One hand should lift a full rack of test tubes, up to 30 N, out of a fraction collector. Design what that hand holds. Heights are from the upper face of the rack's top disc. An M8 stud from the hub stands 11 mm out of the disc's centre, through an 8.5 mm hole, and the part must also clamp the disc down on the hub. Glass tubes stand all round: the nearest comes to 20 mm from the axis, and their mouths are 24 mm up. A cover's lid closes the space at 43 mm. Fingers are often wet with salt buffer. We build 200 racks a year.

Fingers can't reach down between the tubes, so the grip has to stand above their mouths. An 11 mm ball does that: it begins 26 mm up, on a slim neck, and ends at 35 mm, 8 mm under the lid. Finger and thumb close on it, and its undercut of 1.2 mm helps them hold; whether that is enough for 30 N with wet fingers needs a test.

Below, a 25 mm base spreads the clamping force well beyond the disc's 8.5 mm hole and stays 7.5 mm from the nearest glass. A dome leads from base to neck, so drips run off. The M8 thread is 13 mm deep, so the 11 mm stud can't bottom before the disc is tight.

The whole shape is round and is turned in brass, which cuts well, then polished and chrome plated against salt. The thinnest place is the 8.6 mm neck; 30 N over its 58 mm² is 0.5 MPa.

The model, in OpenSCAD:

```openscad
// Rack knob.

$fn = 96;
eps = 0.01;

M8_PITCH = 1.25;
KNOB_D = 25;
KNOB_H = 35;
KNOB_BALL = 11;

ball = KNOB_BALL / 2;
neck = 4.3;
centre = KNOB_H - ball;
waist = centre - sqrt(ball^2 - neck^2);

// Shoulder arc, bulging outward from the rim to the neck
shoulder_r = 10;
rim = [KNOB_D / 2, 15];
neck_foot = [neck, waist - 1.5];
chord = neck_foot - rim;
inward = [-chord[1], chord[0]] / norm(chord);
shoulder = (rim + neck_foot) / 2 + inward * sqrt(shoulder_r^2 - (norm(chord) / 2)^2);

function angle(v) = atan2(v[1], v[0]);

function arc(c, r, from, to, steps = 32) =
    [for (i = [0:steps]) let (a = from + (to - from) * i / steps) c + r * [cos(a), sin(a)]];

// Blind metric thread upward from z = 0, with the tap drill's run-out beyond it.
module tap(d, pitch, depth) {
    translate([0, 0, -eps])
        cylinder(d = d, h = depth + eps);
    translate([0, 0, -eps])
        cylinder(d = d - pitch, h = depth + 3 * pitch + eps);
}

difference() {
    rotate_extrude()
        polygon(concat(
            [[0, 0], [KNOB_D / 2, 0]],
            arc(shoulder, shoulder_r, angle(rim - shoulder), angle(neck_foot - shoulder)),
            arc([0, centre], ball, angle([neck, waist - centre]), 90, 48)
        ));
    tap(8, M8_PITCH, 13);
}
```
